A patrol robot's wheel nuts are to be hidden behind a clean white disc that goes on by hand and comes off with a screwdriver. It seats on the rim's outer edge, which is flat between 182 and 215 mm in diameter; inside, the rim's bore is 182 mm for a depth of 11 mm and then opens by 7.5 mm all round. In the middle the axle's end stands 2 mm outside the rim's edge. An 8 mm tyre valve stands 58 mm from the centre, ends 5 mm outside the rim's edge and must stay within reach of a pump. The wheel turns at up to 136 rpm in sun, mud and frost, and 600 are needed a year.

With no tools to fit it, the cap must snap in. Four fingers, 16 mm wide and 1.6 mm thick, reach into the rim, and their barbs catch behind the 11 mm lip. Each barb stands out 0.6 mm. Over about 12 mm of free length, pushing it past costs 3 × 1.6 × 0.6 / (2 × 12²) = 1% strain. The barb's back slopes at 30°, so the cap lets go when it is pried.

The disc is 198 mm across and rests on the rim's flat edge. It rises 7 mm, which hides the valve's end 2 mm below its face and leaves 7 − 2.5 − 2 = 2.5 mm between its inside and the axle's end.

A collar round the valve keeps the cap from creeping round. Its 14 mm hole leaves about 3 mm round the valve, for a slim pump connector. A 12 × 2 mm notch in the rim of the disc, midway between two fingers, takes the screwdriver.

ASA keeps its colour in sunlight, so no paint is needed. The wall is 2.5 mm, and four slides in the mould form the barbs.

The part in build123d (millimetres):

```python
"""Hubcap."""

import functools
import math
from build123d import *

UP, DOWN, FORE, AFT, LEFT, RIGHT = (Vector(v) for v in ((0, 0, 1), (0, 0, -1), (1, 0, 0), (-1, 0, 0), (0, 1, 0), (0, -1, 0)))
DRAFT = 1
CAP_D = 198
CAP_RISE = 7
CAP_WALL = 2.5
VALVE_HOLE_D = 14
VALVE_R = 58
CAP_FINGER_R, CAP_FINGER_W, CAP_FINGER_T, CAP_FINGER_L = 91, 16, 1.6, 16
CAP_BARB, CAP_BARB_BACK, CAP_LEAD, CAP_COLLAR_L, CAP_NOTCH = 0.6, 30, 0.7, 8, (12, 2)


def at(point, axis=UP, across=None):
    """A place whose z lies along axis."""
    return Location(Plane(origin=point, x_dir=across, z_dir=axis))


def spots(points, z=0, axis=UP):
    return [at((x, y, z), axis) for x, y in points]


def block(x0, x1, y0, y1, z0, z1, mode=Mode.ADD):
    with Locations(((x0 + x1) / 2, (y0 + y1) / 2, (z0 + z1) / 2)):
        Box(abs(x1 - x0), abs(y1 - y0), abs(z1 - z0), mode=mode)


def drafted(places, d, length, mode=Mode.ADD):
    """A moulded boss or pin that narrows from d."""
    with Locations(*places):
        Cone(d / 2, d / 2 - length * math.tan(math.radians(DRAFT)), length, align=(Align.CENTER, Align.CENTER, Align.MIN), mode=mode)


def face_of(corners, radius=0):
    """A polygon whose corners (x, y) or (x, y, r) are rounded."""
    area = sum(a[0] * b[1] - a[1] * b[0] for a, b in zip(corners, corners[1:] + corners[:1]))
    with BuildSketch() as sketch:
        Polygon(*[c[:2] for c in (corners if area > 0 else corners[::-1])], align=None)
        for x, y, *own in corners:
            if r := own[0] if own else radius:
                fillet(sketch.vertices().sort_by_distance((x, y, 0))[0], r)
    return sketch.sketch


def rectangle(length, width, radius=0, x=0, y=0):
    return face_of([(x + i * length / 2, y + j * width / 2) for i, j in ((-1, -1), (1, -1), (1, 1), (-1, 1))], radius)


def prism(sketch, length, plane=Plane.XY, mode=Mode.ADD):
    extrude(plane * sketch, length, dir=plane.z_dir, mode=mode)


CAP_INSIDE = [(CAP_D / 2 - CAP_WALL, 0), (CAP_D / 2 - CAP_WALL - 0.1, 2), (CAP_D / 2 - 11.4, CAP_RISE - CAP_WALL, 5.5), (0, CAP_RISE - CAP_WALL)]


def pry_notch():
    with BuildPart() as notch:
        prism(Rot(0, 0, 45) * rectangle(6, CAP_NOTCH[0], x=CAP_D / 2 - 2), CAP_NOTCH[1])
    return notch.part


def valve_well():
    with BuildPart() as well:
        drafted(spots([(VALVE_R, 0)], CAP_RISE, DOWN), VALVE_HOLE_D, CAP_RISE + CAP_COLLAR_L)
    return well.part


@functools.cache
def make_hubcap():
    """A shallow dish that snaps into the rim with four fingers. A collar round the valve keeps it from turning, and a notch takes a screwdriver to pry it off."""
    r, w = CAP_D / 2, CAP_WALL
    tip, outer, back = -CAP_FINGER_L, CAP_FINGER_R, CAP_BARB / math.tan(math.radians(CAP_BARB_BACK))
    with BuildPart() as cap:
        revolve(Plane.XZ * face_of([(0, CAP_RISE), (r - 11, CAP_RISE, 8), (r - 0.1, CAP_RISE - 3, 2), (r, 0), *CAP_INSIDE]), Axis.Z)
        section = face_of([(outer - CAP_FINGER_T - 0.3, CAP_RISE - w + 0.2), (outer - CAP_FINGER_T, tip), (outer - CAP_LEAD, tip), (outer + CAP_BARB, tip + 5 - back), (outer, tip + 5), (outer, 0), (outer + CAP_BARB + 0.05, 0), (outer + CAP_BARB + 0.15, CAP_RISE - w + 0.2)])
        with BuildPart(mode=Mode.PRIVATE) as finger:
            revolve(Plane.XZ.rotated((0, 0, -10)) * section, Axis.Z, 20)
            block(0, r, -CAP_FINGER_W / 2, CAP_FINGER_W / 2, tip, CAP_RISE, Mode.INTERSECT)
        with PolarLocations(0, 4):
            add(finger.part)
        drafted(spots([(VALVE_R, 0)], CAP_RISE - w, DOWN), VALVE_HOLE_D + 3.6, CAP_RISE - w + CAP_COLLAR_L)
        add(valve_well(), mode=Mode.SUBTRACT)
        add(pry_notch(), mode=Mode.SUBTRACT)
    return cap.part


result = make_hubcap()
```
